This removable cover closes the larger service opening at the back of an indoor vending machine, 1,200 a year. The opening is 730 mm wide and 1,285 mm high with 20 mm corners. From its lower left corner, seen from the machine's front, the frame has M4 nuts at X 40 and 690 on Z -10 and 1,295, and at X -10 and 740 on Z 435 and 865. M6 nuts for key-operated screws are at X -10 and 740, Z 650. Mains electrics behind it need at least 100 cm² of free air opening low down and as much high up, and no finger may pass. A 100 mm exhaust duct ends just inside the panel at X 670, Z 1,055 and must blow out through it. Staff handle the panel with bare hands.

A flat sheet is enough, because the frame supports it all round. I cut it by laser from 2 mm DC01 steel, 770 x 1,325 mm, which overlaps the opening by 20 mm on every side. It weighs about 15.5 kg, so one person can lift it away.

Eight 5.5 mm holes take the M4 screws with play for a welded frame, and two 6.6 mm holes take the key screws. Air passes through two fields of twenty slots, 110 x 6 mm, centred 150 mm from the opening's lower and upper edges. Each field opens 130 cm². Warm air rises from one to the other, and 6 mm stops a finger.

Nine more slots follow the duct's circle, the longest 96 mm, and leave 42 cm² of its 79 cm² open. The cut edges are broken by 0.3 mm with abrasive brushes for the hands and for the powder coat.

The powder coat can insulate the panel from its screws and the frame, so without an earth connection of its own a loose mains wire could make it live. A 4 mm hole at X 60, Z 500 therefore takes a self-clinching M4 earth stud, pressed in from outside; the hole's edges stay square so that the stud grips. The metal under the tag is kept bare, and a 2.5 mm² earth lead runs to the cabinet. The lead is 800 mm long, so that the panel can stand on the floor behind the machine while staff undo the stud's nut.

The part in CadQuery (millimetres):

```python
"""Wide rear panel.

The origin is on the floor under the middle of the cabinet's front edge, with y to the rear and z up.
The opening's lower left corner, seen from the front, lies at x -130, z 215; the panel's inner face at y 720.
"""

import math
import cadquery as cq

SHEET = 2
CLEAR = {3: 3.4, 4: 4.5, 5: 5.5, 6: 6.6, 8: 9}  # clearance holes by thread
STUD_HOLE = 4  # for a self-clinching M4 stud, flush under the paint
EDGE_BREAK = 0.3
DEPTH = 720
EXHAUST = (540, 440)
DUCT_D = 100
DUCT_Z = 1270
REAR_OPENINGS = [(-600, -190, 215, 1500), (-130, 600, 215, 1500)]
EARTH_AT = (-70, 715)  # the earth stud points into the cabinet; the inner face stays bare under its tag

x0, x1, z0, z1 = REAR_OPENINGS[1]
rear_locks = [(x, 865) for x in (x0 - 10, x1 + 10)]
rear_screws = [(x, z) for x in (x0 + 40, x1 - 40) for z in (z0 - 10, z1 + 10)] + [(x, z) for x in (x0 - 10, x1 + 10) for z in (650, 1080)]

# local x and y are the cabinet's x and z; negative extrusions run to the rear
front = cq.Workplane("XZ", origin=(0, DEPTH, 0))

panel = (
    front.center((x0 + x1) / 2, (z0 + z1) / 2)
    .rect(x1 - x0 + 40, z1 - z0 + 40)
    .extrude(-SHEET)
    .edges("|Y")
    .fillet(15)
)
panel = panel.cut(front.pushPoints(rear_screws).circle(CLEAR[5] / 2).extrude(-SHEET))
panel = panel.cut(front.pushPoints(rear_locks).circle(CLEAR[6] / 2).extrude(-SHEET))

for z in (z0 + 150, z1 - 150):
    panel = panel.cut(
        front.center((x0 + x1) / 2, z).rarray(130, 20, 4, 5).slot2D(110, 6).extrude(-SHEET)
    )

for v in range(-40, 41, 10):  # the exhaust duct's outlet
    width = round(2 * math.sqrt((DUCT_D / 2 - 2) ** 2 - v ** 2))
    panel = panel.cut(front.center(EXHAUST[0], DUCT_Z + v).slot2D(width, 6).extrude(-SHEET))

panel = panel.faces("|Y").edges().chamfer(EDGE_BREAK)

# the pressed-in stud needs a sharp-edged hole
result = panel.cut(front.pushPoints([EARTH_AT]).circle(STUD_HOLE / 2).extrude(-SHEET))
```
